- Carries battery pack and control board behind the motor in a sealed round capsule, as one unit that slides in.
- Datum: pump axis; s is measured rearward from the motor's mounting face; y points toward the board; z is across.
- Mount: 3 mm plate with clearance holes at y = 8.8, z = ±22.5.
- Motor: 35.8 mm across, 50 mm long, terminals to s = 56.
- Pack: 37.2 x 18.6 x 68 mm, 98 g, lying across the capsule with its centre at s = 85.5, y = 0.7. A separate strap holds it at y = -10, with screws at s = 62.5 and 108.5.
- Board: underside at y = 22; holes at s = 39 and 95, z = ±20.
- Screws for mount, strap and board: thread-forming, 2.9 x 9.5 mm.
- Capsule: 37 mm inner radius in front, 38 mm at the rear, with guide slots for a 2 mm edge at y = 10 to 12, back to s = 57.5.
- Rear cap: its spigot, 36 mm in inner radius, reaches forward to s = 108; from it two forks, near z = ±35, reach on to s = 101 and hold the plate's rear edge.
- A plug of 10.2 x 7.2 mm, with its latch, must pass from pack to board.
- The motor's can reaches about 75 °C.
- 40,000 a year.

Lithium cells lie beside a warm motor, so the tray is moulded in flame-retardant PC-ABS, which also keeps its shape in the heat.

One 2 mm plate lies in the capsule's slots, with the pack on one side and the board on the other. The motor is 29.7 mm wide where the plate's lower face cuts it, so a window 31.6 mm wide and 58 mm long leaves the front as two prongs. Each prong ends in a boss for its screw, and a rib ties the boss back toward the pack.

Ribs up to 13 mm tall box in the pack with 0.5 mm of play on its long sides, where the round cells are widest. Two posts reach down to y = -10 for the strap, and four posts of 10 mm lift the board to its plane. Two openings of 13 x 11 mm beside the motor's end let the leads through; the pack's plug passes one of them. The pilot holes in the front edge need one slide.

The part in CadQuery (millimetres):

```python
"""Motor tray. Carries pack and board.

The origin lies on the pump's axis, 17 mm ahead of the motor's mounting face, and x runs forward: s = -17 - x.
"""

import math
import cadquery as cq

DRAFT = 1
SCREW_L = 9.5
PILOT_D = 2.3
BOSS_D = 6.4
CAPSULE_REAR_X = -132
CAP_SPIGOT_L = 7
MOTOR_X = -17
MOUNT_T = 3
TRAY_SCREWS = [(8.8, -22.5), (8.8, 22.5)]
TRAY_Y, TRAY_T, TRAY_HALF, TRAY_WINDOW, TRAY_END_PLAY = 10, 2, (34.4, 35.7), 31.6, 1
LEAD_WAY, LEAD_WAY_X, LEAD_WAY_Z = (13, 11), -75, 26.7  # the pack's plug passes through the tray here
PACK_X, CELL_D, PACK_L = -102.5, 18.6, 68
STRAP_SCREWS_X = (-79.5, -125.5)
BOARD_X = -84
BOARD_Y = 22
BOARD_HOLES = [(u, v) for u in (-28, 28) for v in (-20, 20)]
X, Y, Z = cq.Vector(1, 0, 0), cq.Vector(0, 1, 0), cq.Vector(0, 0, 1)


def tan(degrees):
    return math.tan(math.radians(degrees))


def peg(at, way, d, length, draft=0.0):
    """A round pin or hole from a point; it narrows along its way by the draft."""
    if draft:
        return cq.Solid.makeCone(d / 2, d / 2 - length * tan(draft), length, cq.Vector(at), way)
    return cq.Solid.makeCylinder(d / 2, length, cq.Vector(at), way)


def pilot(at, way, depth):
    """The cored hole of a thread-forming screw."""
    return peg(at, way, PILOT_D + 0.1, depth, 0.7)


def fin(at, way, along, length, t, height, draft=0.8):
    """A rib or block on a rectangle about a point; it narrows along its way by the draft."""
    less = 2 * height * tan(draft)
    return (
        cq.Workplane(cq.Plane(at, along, way))
        .rect(length, t)
        .workplane(offset=height)
        .rect(length - less, t - less)
        .loft(ruled=True)
    )


def board_holes():
    return [(BOARD_X + u, -v) for u, v in BOARD_HOLES]


y0, y1, rear = TRAY_Y, TRAY_Y + TRAY_T, CAPSULE_REAR_X + CAP_SPIGOT_L + TRAY_END_PLAY
pack = CELL_D + 0.3

half = [(MOTOR_X, 29), (MOTOR_X - 4, TRAY_HALF[0]), (rear, TRAY_HALF[1]), (rear, 8), (rear - 6, 4)]
tray = (
    cq.Workplane("XZ", origin=(0, y1, 0))
    .polyline(half + [(x, -z) for x, z in half[::-1]])
    .close()
    .extrude(TRAY_T)
)
window = (
    cq.Workplane("XZ", origin=(0, y1, 0))
    .pushPoints([(MOTOR_X - 29, 0)])
    .rect(58, TRAY_WINDOW)
    .extrude(TRAY_T)
)
# ways for the leads
lead_ways = (
    cq.Workplane("XZ", origin=(0, y1, 0))
    .pushPoints([(LEAD_WAY_X, LEAD_WAY_Z), (LEAD_WAY_X, -LEAD_WAY_Z)])
    .rect(*LEAD_WAY)
    .extrude(TRAY_T)
    .edges("|Y")
    .fillet(2)
)
tray = tray.cut(window).cut(lead_ways)

for y, z in TRAY_SCREWS:  # a boss, and a rib that runs from it to the pack's pocket
    web = (
        cq.Workplane("YZ", origin=(MOTOR_X - SCREW_L, 0, 0))
        .polyline([
            (y, z - BOSS_D / 2 + 0.1),
            (y1, z - BOSS_D / 2),
            (y1, z + BOSS_D / 2),
            (y, z + BOSS_D / 2 - 0.1),
        ])
        .close()
        .extrude(SCREW_L)
    )
    rib = fin(
        ((MOTOR_X - SCREW_L + PACK_X + pack + 2) / 2, y0 + 1, 0.9 * z),
        -Y, X, MOTOR_X - SCREW_L - PACK_X - pack, 1.4, 3.5,
    )
    tray = tray.union(web).union(peg((MOTOR_X, y, z), -X, BOSS_D - 0.2, SCREW_L)).union(rib)
for y, z in TRAY_SCREWS:
    tray = tray.cut(pilot((MOTOR_X, y, z), -X, SCREW_L - MOUNT_T + 1.5))

for side in (-1, 1):
    for z in (-19, 19):  # the pack's pocket
        tray = tray.union(fin((PACK_X + side * (pack + 1), y0 + 1, z), -Y, Z, 22, 1.9, 14))
    tray = tray.union(fin((PACK_X, y1, side * (PACK_L / 2 + 0.85)), -Y, X, 26, 1.4, 13))

for x in STRAP_SCREWS_X:
    tray = (
        tray.union(peg((x, y0 + 1, 0), -Y, BOSS_D, 2 * y0 + 1, 0.8))
        .cut(pilot((x, -y0, 0), Y, y0))
        .cut(pilot((x, y1, 0), -Y, y0))
    )

for x, z in board_holes():
    tray = (
        tray.union(peg((x, y1 - 1, z), Y, BOSS_D - 0.4, BOARD_Y - y1 + 1, DRAFT))
        .cut(pilot((x, BOARD_Y, z), -Y, BOARD_Y - y1))
    )

result = tray
```
